Last small gear in a toy robot's wheel drive; it halves the speed to the wheel.

Distances run outward from the shaft's shoulder.
- Shaft end: steel, 2.0 mm, knurled, 5.2 long beyond the 3 mm shoulder. The gear is pressed on to stay.
- Mating gear: PA6, 28 teeth, module 0.5, 20°, profile shift −0.2, teeth from 0.3 to 4.8, centres 10.5 apart.
- Each shaft floats 0.15 either way along its length.
- A wing nut turns past at 6.4.
- Torque: 0.035 N m at stall, up to 0.05 when the wheel is forced by hand. Speed about 214 rpm, greased.
- 30,000 a year.

Halving the speed against 28 teeth means 14 here. At 20° a gear with fewer than 17 teeth has weak, undercut roots unless it is shifted by at least (17 − 14) / 17 = 0.18. A shift of +0.2 cures that and matches the other gear's −0.2, so the centres stay at 10.5.

A forced wheel puts 0.05 / 0.0035 = 14 N on a tooth, about 14 / (4.5 × 0.5 × 0.3) = 21 MPa at its root. Acetal bears that easily and wears less against PA6 than PA6 would against itself.

The face is 5.2 wide, the full length of the shaft end. It overlaps the other teeth by 0.3 and 0.4, so they stay covered as the shafts float. The bore is 1.94, pressed on the knurl up to the shoulder, with 1.9 mm of plastic between bore and tooth root.

It is injection moulded with all teeth in one mould half, so no parting line crosses the flanks.

CAD program (build123d, mm):

```python
"""Pinion."""

import math
from functools import cache
from build123d import *

DRAFT = 0.5
LEAD_IN = 0.3
GRIP = 0.06                 # interference of the bore on the 2 mm shaft end
MODULE, PRESSURE_ANGLE, BACKLASH, ROOT_R = 0.5, 20, 0.06, 0.15
PINION_TEETH = 14
PINION_SHIFT = 0.2
PINION_FACE = 5.2
ADDENDUM = 0.95
DEDENDUM = 1.4
SHAFT_TIP_D = 2
Z = Vector(0, 0, 1)
SIDES = (-1, 1)


def outline(*points):
    with BuildSketch() as sk:
        with BuildLine():
            Polyline(*points, close=True)
        make_face()
    return sk.sketch


def drafted(sketch, start, *ends, angle=DRAFT, on=Plane.XY):
    """The sketch at height start, drawn to each end and narrowing by the angle on the way."""
    with BuildPart() as p:
        for end in ends:
            way = Z if end > start else -Z
            for face in sketch.faces():
                solid = Solid.extrude(Pos(0, 0, start) * face, (0, 0, end - start))
                if angle:
                    solid = solid.draft([f for f in solid.faces() if abs(f.normal_at().Z) < 0.5], Plane((0, 0, start), z_dir=way), angle)
                add(solid)
    return on * p.part


def prism(sketch, start, end, on=Plane.XY):
    return drafted(sketch, start, end, angle=0, on=on)


def turned(*points):
    """A profile of (radius, height) points, revolved about Z."""
    with BuildPart() as p:
        revolve(Plane.XZ * outline(*points), Axis.Z)
    return p.part


def bore(d, z0, z1, both=True):
    """A hole with a lead-in at its upper mouth, or at both."""
    r = d / 2
    lower = [(r + LEAD_IN, z0), (r, z0 + LEAD_IN)] if both else [(r, z0)]
    return turned((0, z0), *lower, (r, z1 - LEAD_IN), (r + LEAD_IN, z1), (0, z1))


def gear_outline(teeth, shift=0, addendum=ADDENDUM):
    """Involute teeth with rounded roots; one is centred on +X."""
    alpha = math.radians(PRESSURE_ANGLE)
    pitch = MODULE * teeth / 2
    base, tip, root = pitch * math.cos(alpha), pitch + MODULE * (addendum + shift), pitch - MODULE * (DEDENDUM - shift)
    thick = MODULE * (math.pi / 2 + 2 * shift * math.tan(alpha)) - BACKLASH
    involute = lambda a: math.tan(a) - a
    half = lambda r: thick / (2 * pitch) + involute(alpha) - involute(math.acos(min(base / r, 1)))
    polar = lambda r, a: (r * math.cos(a), r * math.sin(a))
    step, blend = 2 * math.pi / teeth, math.asin(ROOT_R / (root + ROOT_R))
    radii = [base + (tip - base) * (k / 4) ** 1.5 for k in range(5)]
    edges = []
    for a in (k * step for k in range(teeth)):
        for side in SIDES:
            edges.append(Edge.make_spline([Vector(polar(r, a + side * half(r))) for r in radii]))
            flank = a + side * half(base)
            foot = Vector(polar((root + ROOT_R) * math.cos(blend), flank))
            edges.append(Edge.make_line(foot, polar(base, flank)))
            edges.append(Edge.make_tangent_arc(foot, -foot, polar(root, flank + side * blend)))
        edges.append(Edge.make_three_point_arc(polar(tip, a - half(tip)), polar(tip, a), polar(tip, a + half(tip))))
        edges.append(Edge.make_three_point_arc(polar(root, a + half(base) + blend), polar(root, a + step / 2), polar(root, a + step - half(base) - blend)))
    return Face(Wire(edges))


@cache
def make_pinion():
    with BuildPart() as p:
        add(prism(gear_outline(PINION_TEETH, PINION_SHIFT), 0, PINION_FACE))
        add(bore(SHAFT_TIP_D - GRIP, 0, PINION_FACE), mode=Mode.SUBTRACT)
    return p.part


result = make_pinion()
```
